Two 25 mm square slotted profiles cross, one lying on the other. This piece ties them together in the corner between the lower profile's top and the upper one's side.

Datum: the lower profile's centreline, its top face, and the upper profile's side. Both slots are 6.2 mm wide with 1.8 mm lips. The upper slot's centre is 12.5 mm above the datum. Its floor is 7.9 mm deep and has a 5.2 mm hole 11 mm along from the centreline, which must fix the piece's place. The hole ends 11.5 mm in from the upper profile's side.

Worst pull between the profiles is 1.2 kN per piece. A plate covers everything from 25 mm up. Keep a 12 mm way open round a vertical screw axis, 26 mm from the centreline and 11 mm from the upper profile's side, on the same side as the hole. M5 slot nuts are in stock. 240 a year, four per frame.

The joint needs one screw down into the lower profile and one sideways into the upper. I mill a small block from 6061-T6 and anodise it black.

It is 13 mm wide, 24 mm long and 19 mm high. It ends 17.5 mm from the centreline, which leaves about 2.5 mm to the open screw way. The downward M5 has 13.8 mm of metal under its head. The sideways one has only 5.5 mm, so an M5x16 reaches 10.5 mm into the profile. Its tip passes the 7.9 mm floor and enters the hole by 2.6 mm.

A tongue 1.5 mm thick, 9 mm long and 5.6 mm high rests on the slot's lower lip. It takes the pull in bearing, 1200 / (1.5 × 9) = 89 MPa, instead of leaving it to friction. The two 9 mm counterbores, 11 mm apart, keep 2 mm between them.

The model, in build123d:

```python
"""Cross connector. Stands on the beam at z = 0 and against the spine at x = 0, with a screw into each; the beam hangs on its tongue."""

from build123d import *

EDGE = 0.5
CLEARANCE = {3: 3.4, 4: 4.5, 5: 5.5, 6: 6.6}
COUNTERBORE = {3: 6, 4: 7.5, 5: 9, 6: 11}
SUNK = {3: 3.2, 4: 4.4, 5: 5.2, 6: 6.5}  # depth at which a cap head lies flush
PROFILE = 25
SLOT = 6.2
CONNECTOR_W, CONNECTOR_LENGTH, CONNECTOR_H, CONNECTOR_R, CONNECTOR_ROUND = 13, 24, 19, 1, 6
CONNECTOR_PITCH = 11  # along the spine, from the screw into the beam to the screw into the spine
CONNECTOR_GRIP = (CONNECTOR_H - SUNK[5], 5.5)  # metal under those two heads
TONGUE_T, TONGUE_LENGTH, TONGUE_H, TONGUE_Z = 1.5, 9, 5.6, (PROFILE - SLOT) / 2  # rests on the lower lip of the spine's slot


def outline_edges(part, end):
    """The outer edges of the lowest (0) or highest (-1) face."""
    return part.faces().sort_by(Axis.Z)[end].outer_wire().edges()


with BuildPart() as connector:
    with BuildSketch() as outline:
        with Locations(((TONGUE_T - CONNECTOR_W) / 2, -CONNECTOR_PITCH / 2)):
            Rectangle(CONNECTOR_W + TONGUE_T, CONNECTOR_LENGTH)
        fillet(outline.vertices().group_by(Axis.X)[-1], CONNECTOR_R)
        fillet(outline.vertices().group_by(Axis.X)[0], CONNECTOR_ROUND)
    extrude(amount=CONNECTOR_H)
    chamfer(outline_edges(connector, -1), EDGE)
    split(bisect_by=Plane.YZ, keep=Keep.BOTTOM)
    with Locations((0, 0, TONGUE_Z)):
        Box(TONGUE_T, TONGUE_LENGTH, TONGUE_H, align=(Align.MIN, Align.CENTER, Align.MIN))
    with Locations((-CONNECTOR_W / 2, 0, CONNECTOR_H)):
        CounterBoreHole(CLEARANCE[5] / 2, COUNTERBORE[5] / 2, CONNECTOR_H - CONNECTOR_GRIP[0])
    with Locations(Pos(-CONNECTOR_W, -CONNECTOR_PITCH, PROFILE / 2) * Rot(0, -90, 0)):
        CounterBoreHole(CLEARANCE[5] / 2, COUNTERBORE[5] / 2, CONNECTOR_W - CONNECTOR_GRIP[1])

result = connector.part
```
